Please design the main part of a transformer's iron core: the part that stands inside and around the coil, open at the top so that the coil can be lowered on.

The coil's bore is 82.7 × 44.8 mm. The coil is 65.5 mm high, and its flat sides are 42.2 mm from the bore's centre. Allow 0.25 mm of lining paper at the window's floor, roof and outer side, and about 2 mm beside the coil for packing.

Each 240 V winding half has 222 turns, at 50 Hz. Keep the flux density at or below 1.4 T everywhere along the legs. A straight yoke of the same material will close the top, so size the two together and waste as little sheet as you can. Underneath is a steel plate 135 mm wide, to which the core must be fixed.

Overall width is limited to 150 mm. Yearly need: 20,000.

The bore sets the centre leg at 44.4 mm wide and 82 mm deep. That gives 240/(4.44 × 50 × 222 × 0.0444 × 0.082) = 1.34 T, or just under 1.4 T in the steel itself once the gaps between sheets are counted.

Flux divides in two above and below the coil, so the outer legs and the foot need half the width: 22.2 mm.

Electrical steel 0.35 mm thick keeps eddy loss low, and a progressive die suits the volume. The windows are 22.2 × 66.6 mm. With two E sheets punched leg to leg, each pair of facing windows yields one yoke sheet of 133.2 × 22.2 mm, so almost nothing is wasted.

The window leaves 2 mm beside the coil for packing after its lining.

Weld beads run on the outer flanks only: at the top for the yoke and at the foot for the plate. No weld then closes a ring round a leg's flux. The foot also has two 6 mm holes, 111 mm apart.

The model, in CadQuery:

```python
"""E stack."""

import math

import cadquery as cq

BASE_W = 135
TONGUE = 44.4
STACK = 82
LEG = TONGUE / 2
CORE_W, E_H, WINDOW_H = 6 * LEG, 4 * LEG, 3 * LEG
CORE_HOLE, BOLT_PITCH = 6, 5 * LEG
SEAM_W, SEAM_PROUD, FOOT_SEAM_H = 7, 0.6, 3  # the weld beads are drawn as lips of the sheets


def seam_lips(z, rise, proud):
    """Half a weld bead on each flank of a lamination, fullest at height z."""
    flank = CORE_W / 2
    radius = (proud**2 + rise**2) / (2 * proud)
    half_angle = math.atan2(proud, rise) if rise > 0 else -math.atan2(proud, -rise)
    middle = (
        flank + proud - radius * (1 - math.cos(half_angle)),
        z + radius * math.sin(half_angle),
    )
    return (
        cq.Workplane("YZ")
        .moveTo(flank, z + rise)
        .lineTo(flank, z)
        .lineTo(flank + proud, z)
        .threePointArc(middle, (flank, z + rise))
        .close()
        .extrude(STACK / 2, both=True)
        .mirror("XZ", union=True)
    )


windows = (
    cq.Workplane("YZ")
    .pushPoints([(y, E_H - WINDOW_H / 2) for y in (-(TONGUE + LEG) / 2, (TONGUE + LEG) / 2)])
    .rect(LEG, WINDOW_H)
    .extrude(STACK / 2, both=True)
)

stack = (
    cq.Workplane("YZ")
    .moveTo(0, E_H / 2)
    .rect(CORE_W, E_H)
    .pushPoints([(-BOLT_PITCH / 2, LEG / 2), (BOLT_PITCH / 2, LEG / 2)])
    .circle(CORE_HOLE / 2)
    .extrude(STACK / 2, both=True)
    .union(seam_lips(E_H, -SEAM_W / 2, SEAM_PROUD))
    .union(seam_lips(0, FOOT_SEAM_H, (BASE_W - CORE_W) / 2))
    .cut(windows)
)

result = stack
```
